A dicing saw's electrics stand on a 2 mm sheet shelf between two cross ties, and four small ledges, two on each tie, have to hold it up away from its side rails. The tie's face is 30 mm high and its top is level with the shelf's underside; an M5 screw comes down through the shelf 22 mm from that face, and at two ledges it also clamps the foot of an upright mounting plate, whose end stands 8.5 to 10 mm from the tie. Shelf and electrics weigh about 25 kg, so each ledge takes up to 62 N at its screw; 480 are needed a year, for a dry cabinet.

A ledge needs one face to weld to the tie and one for the shelf to lie on, which is what rolled angle offers. I saw 40 mm lengths from 30 x 30 x 4 mm S235, with no bending or milling. The upright leg is as high as the tie, so its top can be set level with the tie's by eye and touch.

The screw sits 18 mm out from the upright leg. There 62 N gives 1.1 N m, and a section of 40 x 4 mm carries that at about 10 N/mm².

Once the shelf is in, a nut under it would be hard to reach, so the M5 thread is cut in the ledge itself. Four millimetres give five turns, enough for a screw that only keeps the shelf from lifting. At 22 mm from the tie the screw stands at least 12 mm inside the mounting plate's end, where its 9.5 mm head has room.

The model, in CadQuery:

```python
"""Shelf ledge. The origin lies on the tie's face, level with its top and at the middle of the ledge's length; x runs out from the tie, y down and z along it."""

import cadquery as cq

ANGLE_W, ANGLE_T, ANGLE_L, ANGLE_HOLE = 30, 4, 40, 22  # width of both legs, their thickness, the ledge's length, and the screw's distance from the tie
BOLT_D = 5

angle = (
    cq.Workplane("XY")
    .polyline([(0, 0), (ANGLE_W, 0), (ANGLE_W, ANGLE_T), (ANGLE_T, ANGLE_T), (ANGLE_T, ANGLE_W), (0, ANGLE_W)])
    .close()
    .extrude(ANGLE_L / 2, both=True)
    .faces("<Y")
    .workplane(origin=(ANGLE_HOLE, 0, 0))
    .hole(BOLT_D)
)

result = angle
```
